- Job: the floor of the battery bay in a driverless pallet stacker. It also takes the thrust of both lift cylinders.
- Datum: x back from the pallet's near end, y from the centreline, z from the ground.
- Below: two legs, 130 mm wide, at y ±190, tops at z 75.8, ending at x 455.
- Around: side plates with inner faces at y ±390.5; rear bulkhead face at x 455. The front bulkhead stands on this part at x 248.5 to 256.4.
- Cylinder feet: 50.8 mm across, at x 222, y ±358, each with an M12 thread in its underside. Each presses down with up to 20.1 kN.
- Battery: 194 x 650 mm, 212 kg, centred at x 355.7.
- A sensor lead with a 15 mm plug passes at x 223, y -90.
- The moving mast stays ahead of x 191.
- Dry, indoors. 150 a year.

The battery is an easy load; the cylinders decide the thickness. Each foot stands beyond the leg, in the corner between side plate and front bulkhead, with its axis 32 mm from one and 27 mm from the other. If half the thrust goes to the side plate across some 80 mm of plate, bending is 10,050 x 32.5 / (80 x 12.7² / 6) = 152 MPa. S235 at 12.7 mm carries that, and it welds readily to all its neighbours.

The part is a plain laser-cut rectangle, 260 x 781 mm. It runs from x 195, 4 mm clear of the mast, back to the rear bulkhead, so it rests on both legs over its full depth.

Two 13.5 mm holes let M12 screws hold the cylinder feet from below. A 24 mm hole passes the lead's plug and leaves room for a rubber sleeve.

The part in build123d (millimetres):

```python
"""Floor plate. x and y are the truck's; z = 0 is the plate's underside, 75.8 above the ground."""

from build123d import *

X, Y, Z = Vector(1, 0, 0), Vector(0, 1, 0), Vector(0, 0, 1)
T10 = 9.53
T13 = 12.7
CLEAR = {3: 3.4, 4: 4.5, 5: 5.5, 6: 6.6, 8: 9, 10: 11, 12: 13.5, 16: 17.5}
HALF = 400
INSIDE = HALF - T10
FLOOR_FRONT = 195
REAR_WALL = 455
LEAD_HOLE = 24
RISER_Y = -90
TIE_MID = 223
RAM_X = 222
RAM_Y = 358


def at(x, y, z, up=Z, along=None):
    """The place of a piece whose z axis points along up."""
    return Location(Plane((x, y, z), x_dir=along or (X if abs(up.X) < 0.9 else Y), z_dir=up))


def block(x0, x1, y0, y1, z0, z1, mode=Mode.ADD):
    with Locations((x0, y0, z0)):
        Box(x1 - x0, y1 - y0, z1 - z0, align=Align.MIN, mode=mode)


def rod(d, spots, way, length, mode=Mode.ADD):
    with Locations(*[at(*spot, way) for spot in spots]):
        Cylinder(d / 2, length, align=(Align.CENTER, Align.CENTER, Align.MIN), mode=mode)


def drill(d, spots, way, depth):
    rod(d, spots, way, depth, Mode.SUBTRACT)


with BuildPart() as plate:
    block(FLOOR_FRONT, REAR_WALL, -INSIDE, INSIDE, 0, T13)
    drill(CLEAR[12], [(RAM_X, y, 0) for y in (-RAM_Y, RAM_Y)], Z, T13)
    drill(LEAD_HOLE, [(TIE_MID, RISER_Y, 0)], Z, T13)

result = plate.part
```
